This cover closes the gear side of a fishing reel and carries two bearing housings in its face; 40,000 a year, often wet. From the spool's axis and the 60 mm frame ring under its rim, it slips over a 57.3 mm plate 1 mm thick, clears a 26.1 mm gear whose axis is 15.2 mm forward and whose top is 9.6 mm up, and rests on two post shoulders 11.3 mm up, 8.5 mm behind and 12 mm above and below the axis, with 2.96 mm pilots 0.9 mm high that centre it. It holds a 17 mm clutch housing on the gear's axis and an 8.6 mm bush on the spool's, with inside shoulders 18 and 10.5 mm across and 12.8 mm up, passes three 4 mm nut stems at a radius of 24.5 mm and 123, 224 and 320 degrees (from rearward, through up), and takes 4.6 N m from the housing and about 200 N sideways from the bush.

A shallow cup with a flat face is a drawing job, so the cover is 1 mm aluminium 5052, drawn, pierced and anodised black. Its holes are pierced after drawing, so that the draw can't distort them.

The gear's teeth reach 28.2 mm from the spool's axis. A 59.4 mm cover leaves 28.7 mm inside, which clears them by 0.44 mm at the gear's top, where the inside corner has begun to close in, and slips over the plate with 0.05 mm all round. The outer corner has a 3 mm radius, which the sheet can follow.

The posts stop at 11.3 mm but the housing and bush at 12.8, so a boss 1.5 mm high is raised round both, with 45 degree sides. Between the 17 and 8.6 mm holes 2.4 mm of metal remain. Two 3 mm holes fit the posts' pilots and take the clutch's torque; the 4.2 mm holes for the nuts are loose, so they don't fight the pilots.

The model, in FreeCAD:

```python
"""Handle cover."""

from math import acos, cos, degrees, radians, sin, tan
import FreeCAD as App
import Part
from FreeCAD import Vector

HALF = 17.5  # half the room between the rings
RING_T = 1.2
RING_X = HALF + RING_T
PILLAR_R, PILLAR_ANGLES = 24.5, (123, 224, 320)
PILOT_D = 3
COVER_D, COVER_R = 59.4, 3
COVER_T = 1
RIM_GAP = 0.1
COVER_X = 31
BOSS_H, BOSS_RADII = 1.5, (11, 8.5)  # raised boss of the handle cover
BOSS_X = COVER_X + BOSS_H
STEM_D = 4
MODULE = 0.4
GEAR_Z = 64
PINION_Z = 12
DRIVE_U = -MODULE * (GEAR_Z + PINION_Z) / 2
HOUSING_SEAT = 17
BUSH_SEAT = 8.6
YOKE_U = 8.5
YOKE_V = 12


def polar(r, angle):
    return r * cos(radians(angle)), r * sin(radians(angle))


PILLARS = [polar(PILLAR_R, a) for a in PILLAR_ANGLES]
YOKE_POSTS = [(YOKE_U, YOKE_V), (YOKE_U, -YOKE_V)]


def boss_outline(z, less):
    """The outline of the boss at height z, drawn in by less."""
    (big, small), span = BOSS_RADII, -DRIVE_U
    lean = degrees(acos((big - small) / span))
    front_x, front_y = polar(big - less, lean)
    rear_x, rear_y = polar(small - less, lean)
    a = Vector(DRIVE_U + front_x, front_y, z)
    b = Vector(DRIVE_U + front_x, -front_y, z)
    c = Vector(rear_x, -rear_y, z)
    d = Vector(rear_x, rear_y, z)
    return Part.Wire([
        Part.Arc(a, Vector(DRIVE_U - (big - less), 0, z), b).toShape(),
        Part.LineSegment(b, c).toShape(),
        Part.Arc(c, Vector(small - less, 0, z), d).toShape(),
        Part.LineSegment(d, a).toShape(),
    ])


def cover_form(inset):
    """The room inside the handle cover's outer face, inset deep in the sheet."""
    top, back = COVER_X - RING_X - inset, inset * tan(radians(22.5))
    boss = Part.makeLoft(
        [boss_outline(top, back), boss_outline(top + BOSS_H, back + BOSS_H)], True, True
    )
    disc = Part.makeCylinder(
        COVER_D / 2 - inset, top - RIM_GAP / 2, Vector(0, 0, RIM_GAP / 2)
    )
    top_edges = [e for e in disc.Edges if e.BoundBox.ZMin > top / 2]
    return disc.makeFillet(COVER_R - inset, top_edges).fuse(boss).removeSplitter()


def cover_holes():
    holes = [(0, 0, BUSH_SEAT / 2), (DRIVE_U, 0, HOUSING_SEAT / 2)]
    holes += [(x, y, STEM_D / 2 + 0.1) for x, y in PILLARS]
    holes += [(x, y, PILOT_D / 2) for x, y in YOKE_POSTS]
    return [Part.makeCylinder(r, BOSS_X, Vector(x, y, 0)) for x, y, r in holes]


# its rim goes over the mechanism plate and ends 0.05 short of the ring, so that the cover rests on the posts
cover = cover_form(0).cut(cover_form(COVER_T)).cut(cover_holes()).removeSplitter()

result = cover
Part.show(result)
```
